Two switch decks stand one behind the other, and one of these parts sits between them at each end, 40,000 a year in all. Both ends must use the same part. Measured back from the front deck's rear face, the rear deck's rim is at 15.5 mm on the left and 15.8 mm on the right. At the right end only, a steel frame plate lies inside the rim with its face at 22 mm, and this part has to clamp it. At the left end the floor inside the rim is bare, at 24 mm. Two M4 tie screws pass through, 65 mm apart and 9.5 mm in from the deck's end, and squeeze the whole stack. Inside the rim there is at least 5 mm of room round each screw's axis. The decks are 86 mm high, and 17.5 mm of their length is free for this part.

The load is plain compression from two screws, and the part must not creep and loosen them, so I use BMC, compression moulded like a short block.

The body is 15.5 mm thick and rests on the left rim. Round each screw a 9.6 mm peg runs on for another 6.5 mm, to 22 mm in all. At the right end the pegs land on the frame plate while the rim is still 0.3 mm away, so the plate is always clamped. At the left they hang free inside the rim, which lets one part serve both ends.

A solid block would cure slowly and unevenly. Three pockets from the open face leave walls and a floor of about 3 mm. The two ends stay solid round the screws, with 5.5 to 7.8 mm between each hole and the outer faces, so they set the cure time. The screw holes are 5 mm at the mouth, which leaves room for draft along their 22 mm.

The part in FreeCAD (millimetres):

```python
"""Spacer, drawn in its place at the right end, where the deck ends at x = 75; y = 0 is the deck's middle height.
The front deck's rear face is at z = -22, and z falls toward the rear deck."""

import math

import FreeCAD as App
import Part
from FreeCAD import Vector

DRAFT = 0.6  # on the mouldings' deep walls
M4_CLEAR = 4.5
DECK_LENGTH, DECK_HEIGHT, DECK_PITCH, DECK_MID = 141, 86, 62, 4.5
DECK_RIGHT = DECK_MID + DECK_LENGTH / 2
RIM = 24.5
EAR_FLOOR = 16
BACK = -22
FACE_LENGTH = 106
WALL = 3
TIE_X, TIE_Y, COLUMN = 61, 32.5, 9
RIGHT_TIES = [(DECK_MID + TIE_X, s * TIE_Y) for s in (1, -1)]
SPACER_LENGTH = (DECK_LENGTH - FACE_LENGTH) / 2
SHEET = 2
PLATE_FRONT = EAR_FLOOR + SHEET


def span(x0, x1, y0, y1, r, z):
    """A rectangle between two corners, rounded, at height z."""
    up = Vector(0, 0, 1)
    return Part.Wire([
        Part.makeLine(Vector(x0 + r, y0, z), Vector(x1 - r, y0, z)),
        Part.makeCircle(r, Vector(x1 - r, y0 + r, z), up, 270, 360),
        Part.makeLine(Vector(x1, y0 + r, z), Vector(x1, y1 - r, z)),
        Part.makeCircle(r, Vector(x1 - r, y1 - r, z), up, 0, 90),
        Part.makeLine(Vector(x1 - r, y1, z), Vector(x0 + r, y1, z)),
        Part.makeCircle(r, Vector(x0 + r, y1 - r, z), up, 90, 180),
        Part.makeLine(Vector(x0, y1 - r, z), Vector(x0, y0 + r, z)),
        Part.makeCircle(r, Vector(x0 + r, y0 + r, z), up, 180, 270),
    ])


def drafted_block(x0, x1, y0, y1, r, z0, z1):
    """A rounded block from z0 to z1; it narrows by the mould's draft on the way."""
    d = abs(z1 - z0) * math.tan(math.radians(DRAFT))
    start = span(x0, x1, y0, y1, r, z0)
    end = span(x0 + d, x1 - d, y0 + d, y1 - d, r - d, z1)
    return Part.makeLoft([start, end], True, True)


def drafted_pin(x, y, r, z0, z1):
    """A round pin from z0 down to z1; it narrows by the mould's draft on the way."""
    height = z0 - z1
    d = height * math.tan(math.radians(DRAFT))
    return Part.makeCone(r, r - d, height, Vector(x, y, z0), Vector(0, 0, -1))


front, back, half = BACK, RIM - DECK_PITCH, DECK_HEIGHT / 2 - 0.2
spacer = drafted_block(DECK_RIGHT - SPACER_LENGTH, DECK_RIGHT - 0.2, -half, half, 1.2, front, back)

# two pegs enter the rear deck's rim, and at the right end clamp the frame plate there
pegs = [drafted_pin(x, y, COLUMN / 2 + 0.3, back, PLATE_FRONT - DECK_PITCH) for x, y in RIGHT_TIES]
spacer = spacer.fuse(pegs).removeSplitter()

# cored out
core_x = DECK_RIGHT - SPACER_LENGTH / 2 - 0.1
core_length, core_width = SPACER_LENGTH - 2 * WALL, 19 - WALL
cores = [
    drafted_block(core_x - core_length / 2, core_x + core_length / 2,
                  y - core_width / 2, y + core_width / 2, 1.5, front, back + WALL)
    for y in (-19, 0, 19)
]
holes = [drafted_pin(x, y, M4_CLEAR / 2 + 0.25, front, PLATE_FRONT - DECK_PITCH) for x, y in RIGHT_TIES]
spacer = spacer.cut(cores + holes).removeSplitter()

result = spacer
Part.show(result)
```
